Seven small solenoid valves in a hand trainer's pump unit share one air space at +120 to -45 kPa, and this part joins them and holds them down. Measured from the middle port's centre line, on the plane of the valve heads, their nozzles point up at x -56 to 28, every 14 mm, y 0. Each nozzle is 4 mm across and 4.5 mm high, with a collar of 5.3 x 0.6 mm at its foot, and is sealed by an O-ring of 4 x 1 mm. Bosses for 2.9 mm screws end on the same plane at (-68, 0), (40, 0), (-21, -8.5) and (7, -8.5). A separate lid, with a sensor nozzle and two relief valves, closes the air space from above. The yearly need is 20,000.

With seven joints on one air space, a single moulded ABS channel replaces a chain of hoses and tees. It is open at the top, so the cavity forms the channel without a slide, and the lid is welded on afterwards.

Each O-ring sits in a 5.6 mm seat round the 4 mm nozzle. That leaves 0.8 mm for a 1 mm ring, a squeeze of 20%. A 0.4 mm lead-in helps seven rings enter at once, and the valve's collar keeps each ring in. The seats are 2 mm deep in a 3.5 mm floor.

Air at 120 kPa lifts the rail with 7 x 24.6 mm² x 0.12 = 21 N. Two screws at the ends would leave the middle free to bow, so two ears reach forward between the valves. The channel is 6 mm wide, with walls of about 2 mm that also give the lid its welding edge.

The model, in CadQuery:

```python
"""Air rail. Joins the seven valves and holds them down. Origin on the valves' heads."""

import cadquery as cq

PORT_PITCH = 14
PORT_X = [PORT_PITCH * k for k in range(-2, 3)]  # thumb to little finger
SCREW_HOLE = 3.3
NOZZLE_D = 4
REVERSER_X = [PORT_X[0] - PORT_PITCH, PORT_X[0] - 2 * PORT_PITCH]  # on the pump's outlet and inlet
VALVE_X = PORT_X + REVERSER_X
RAIL_ENDS = (-62, 34)
RAIL_W = 10
RAIL_H = 7.5
RAIL_FLOOR = 3.5
CHANNEL_W = 6
RAIL_EAR_W, RAIL_EAR_Y = 8, -8.5
RAIL_SCREWS = [(-68, 0), (40, 0), (PORT_X[0] + PORT_PITCH / 2, RAIL_EAR_Y), (PORT_X[2] + PORT_PITCH / 2, RAIL_EAR_Y)]  # at the ends, and between the valves
RING_SEAT = (5.6, 2)
LEAD_IN = 0.4


def seat_of(d, mouth, end, lead):
    """A round seat with a lead-in."""
    return (
        cq.Workplane("XZ")
        .polyline([(0, mouth), (d / 2 + lead, mouth), (d / 2, mouth + lead), (d / 2, end), (0, end)])
        .close()
        .revolve(360, (0, 0), (0, 1))
    )


middle, length = sum(RAIL_ENDS) / 2, RAIL_ENDS[1] - RAIL_ENDS[0]
channel_l = length - RAIL_W + CHANNEL_W

end_ears = (
    cq.Workplane("XY")
    .center((RAIL_SCREWS[0][0] + RAIL_SCREWS[1][0]) / 2, 0)
    .slot2D(RAIL_SCREWS[1][0] - RAIL_SCREWS[0][0] + RAIL_EAR_W, RAIL_EAR_W)
    .extrude(RAIL_FLOOR, taper=1)
)
channel = (
    cq.Workplane("XY", origin=(middle, 0, RAIL_FLOOR))
    .slot2D(channel_l - 0.16, CHANNEL_W - 0.16)
    .workplane(offset=RAIL_H - RAIL_FLOOR)
    .slot2D(channel_l, CHANNEL_W)
    .loft(ruled=True)
)
screw_holes = cq.Workplane("XY").pushPoints(RAIL_SCREWS).circle(SCREW_HOLE / 2).extrude(RAIL_FLOOR)
valve_seat = seat_of(RING_SEAT[0], 0, RING_SEAT[1], LEAD_IN).union(
    seat_of(NOZZLE_D + 0.2, RING_SEAT[1], RAIL_FLOOR, 0.3)
)

rail = cq.Workplane("XY").center(middle, 0).slot2D(length, RAIL_W + 0.3).extrude(RAIL_H, taper=1).union(end_ears)
for x, y in RAIL_SCREWS[2:]:
    rail = rail.union(
        cq.Workplane("XY")
        .center(x, y / 2)
        .slot2D(abs(y) + RAIL_EAR_W - 1, RAIL_EAR_W - 1, 90)
        .extrude(RAIL_FLOOR, taper=1)
    )
rail = rail.cut(channel).cut(screw_holes)
for x in VALVE_X:
    rail = rail.cut(valve_seat.translate((x, 0, 0)))

result = rail
```
